A planetary reducer's 42 mm tube has to be closed and joined to a NEMA 17 motor whose face lies 10 mm behind the tube's end; 10,000 such parts are needed a year at low cost and mass. The tube has a 37.5 H7 seat 6.4 mm deep and four radial holes for M3 x 6 countersunk screws, 3.5 mm in from its end and turned 45° from the motor's corners, and a loose 0.5 mm washer lies at the bottom of that seat. The motor is 42.3 mm square, with four M3 threads on a 31 mm square and a 22 mm boss 2 mm high, and a clamp on its shaft sweeps a 21 mm circle from 5.5 mm inside the tube to 7 mm behind its end and must pass in from the motor side; the reaction torque is 2.9 N m.

A square plate, a round neck and a hollow middle would waste much bar, and 10,000 a year pay for a die, so this is an A380 die casting. The outside has 1.5° of draft and the hollow 3°.

The hollow is 32.5 mm wide at its mouth, which gives the clamp room and leaves about 2.5 mm of spigot wall. That is too thin for the radial screws, so four bosses reach in to a radius of 14.5 mm and give them nearly 4 mm of thread.

Spigot and motor recess set the motor's centre, so both are turned in one holding. The spigot is 37.47 mm and 5.8 mm long, which holds the washer with 0.1 mm of play. A 3 mm web carries the 22 mm recess, through which the clamp passes. Counterbores of 6 mm scallop the neck and leave 1.7 mm under the motor screws' heads.

The part in build123d (millimetres):

```python
"""Motor flange."""

from math import radians, tan
from build123d import *

BODY_D = 42.0
NECK_L = 5.0
PLATE_T = 5.0
SEAT_D = 37.5  # the tube's seat, H7
SPIGOT_D = SEAT_D - 0.03  # finish-turned within 0.012
SPIGOT_L = 5.8
LEAD = 0.4  # lead-in chamfer of seats and spigots
M3 = (3.0, 0.5)
SCREW_COUNT = 4
SCREW_INSET = 3.5  # from the tube's end
PLATE_W = 42.3
PLATE_CORNER = 4.0
PLATE_CORNER_R = 2.0
PLATE_EDGE_R = 0.3
NECK_D = 41.9
NECK_FILLET = 0.8
DRAFT = 1.5
MOTOR_HOLE_PITCH = 31.0
MOTOR_HOLE_D = 3.2
MOTOR_CBORE_D = 6.0
MOTOR_CBORE_DEPTH = 3.3  # lets an M3 x 5 or x 6 in under the tube's end, for a ball-end key
RECESS_D = 22.0
WEB_T = 3.0
ROOM_D = 32.5  # cored room round the clamp ring
ROOM_DRAFT = 3.0
ROOM_FILLET = 1.5
BOSS_R = 4.5  # bosses behind the case screws
BOSS_REACH_R = 14.5
CAST_STOCK = 0.5  # on the faces that are turned
ON_Z = (Align.CENTER, Align.CENTER, Align.MIN)


def rim(part, d, z):
    """The circular edge of diameter d about Z, at height z."""
    return [e for e in part.edges().filter_by(GeomType.CIRCLE)
            if abs(2 * e.radius - d) < 1e-3 and (e.arc_center - Vector(0, 0, z)).length < 1e-3]


def radial(r, z, angles):
    """Places at radius r and height z whose Z points away from the axis."""
    return [Rot(0, 0, a) * Pos(r, 0, z) * Rot(0, 90, 0) for a in angles]


SCREW_ANGLES = [360 * k / SCREW_COUNT for k in range(SCREW_COUNT)]


def cored_room(mouth, floor):
    """The hollow of the motor flange, with a boss behind each case screw."""
    with BuildPart() as room:
        with BuildSketch(Plane.XY.offset(mouth)) as outline:
            Circle(ROOM_D / 2)
            with PolarLocations(BOSS_REACH_R + BOSS_R, SCREW_COUNT):
                Circle(BOSS_R, mode=Mode.SUBTRACT)
            fillet(outline.vertices(), 2 * ROOM_FILLET)
        extrude(amount=floor - mouth)
        draft(room.faces().filter_by(GeomType.CYLINDER), Plane.XY.offset(mouth), ROOM_DRAFT)
        fillet(room.edges().group_by(Axis.Z)[-1], ROOM_FILLET)
    return room.part


def motor_flange_casting():
    """The die casting, with stock on spigot, shoulder, recess and motor face. Origin where the tube ends, with Z towards the motor."""
    face = NECK_L + PLATE_T
    slope, room_slope = tan(radians(DRAFT)), tan(radians(ROOM_DRAFT))
    front, back = -SPIGOT_L - CAST_STOCK, face + CAST_STOCK
    spigot_r, recess_r = SPIGOT_D / 2 + CAST_STOCK, RECESS_D / 2 - CAST_STOCK
    room = cored_room(front, face - WEB_T)
    with BuildPart() as casting:
        with BuildSketch(Plane.XZ) as section:
            Polygon((0, front), (spigot_r, front), (spigot_r + SPIGOT_L * slope, -CAST_STOCK),
                    (NECK_D / 2 - (NECK_L + CAST_STOCK) * slope, -CAST_STOCK), (NECK_D / 2, NECK_L),
                    (PLATE_W, NECK_L), (PLATE_W, back), (0, back), align=None)
            corners = section.vertices()
            fillet([corners.sort_by_distance((NECK_D / 2, NECK_L))[0], corners.sort_by_distance((spigot_r, -CAST_STOCK))[0]], NECK_FILLET)
        revolve(axis=Axis.Z)
        with BuildSketch(Plane.XY.offset(back)) as plate:
            Rectangle(PLATE_W + 2 * CAST_STOCK * slope, PLATE_W + 2 * CAST_STOCK * slope)
            chamfer(plate.vertices(), PLATE_CORNER)
            fillet(plate.vertices(), PLATE_CORNER_R)
        extrude(amount=back - front + 1, dir=(0, 0, -1), taper=DRAFT, mode=Mode.INTERSECT)
        corner_edges = [e for e in casting.edges() if abs(e.center().Z - NECK_L) < 1e-3 and e.center().length > BODY_D / 2 + PLATE_CORNER]
        fillet(corner_edges, PLATE_EDGE_R)  # runs on round the whole plate
        add(room, mode=Mode.SUBTRACT)
        with Locations((0, 0, face - WEB_T)):
            Cone(recess_r - (WEB_T + CAST_STOCK) * room_slope, recess_r, WEB_T + CAST_STOCK, align=ON_Z, mode=Mode.SUBTRACT)
    return casting.part


face = NECK_L + PLATE_T
casting = motor_flange_casting()
with BuildPart() as flange:
    add(casting)
    with BuildSketch(Plane.XZ):  # what the lathe leaves
        Polygon((RECESS_D / 2, -SPIGOT_L), (SPIGOT_D / 2, -SPIGOT_L), (SPIGOT_D / 2, 0), (PLATE_W, 0),
                (PLATE_W, face), (RECESS_D / 2, face), align=None)
    revolve(axis=Axis.Z, mode=Mode.INTERSECT)
    chamfer(rim(flange, SPIGOT_D, -SPIGOT_L) + rim(flange, RECESS_D, face), LEAD)
    with BuildSketch():  # the counterbores scallop the neck
        with GridLocations(MOTOR_HOLE_PITCH, MOTOR_HOLE_PITCH, 2, 2):
            Circle(MOTOR_CBORE_D / 2)
    extrude(amount=NECK_L + MOTOR_CBORE_DEPTH, mode=Mode.SUBTRACT)
    with GridLocations(MOTOR_HOLE_PITCH, MOTOR_HOLE_PITCH, 2, 2):
        Cylinder(MOTOR_HOLE_D / 2, face, align=ON_Z, mode=Mode.SUBTRACT)
    with Locations(*radial(RECESS_D / 2, -SCREW_INSET, SCREW_ANGLES)):
        Cylinder(M3[0] / 2, (BODY_D - RECESS_D) / 2, align=ON_Z, mode=Mode.SUBTRACT)

result = flange.part
```
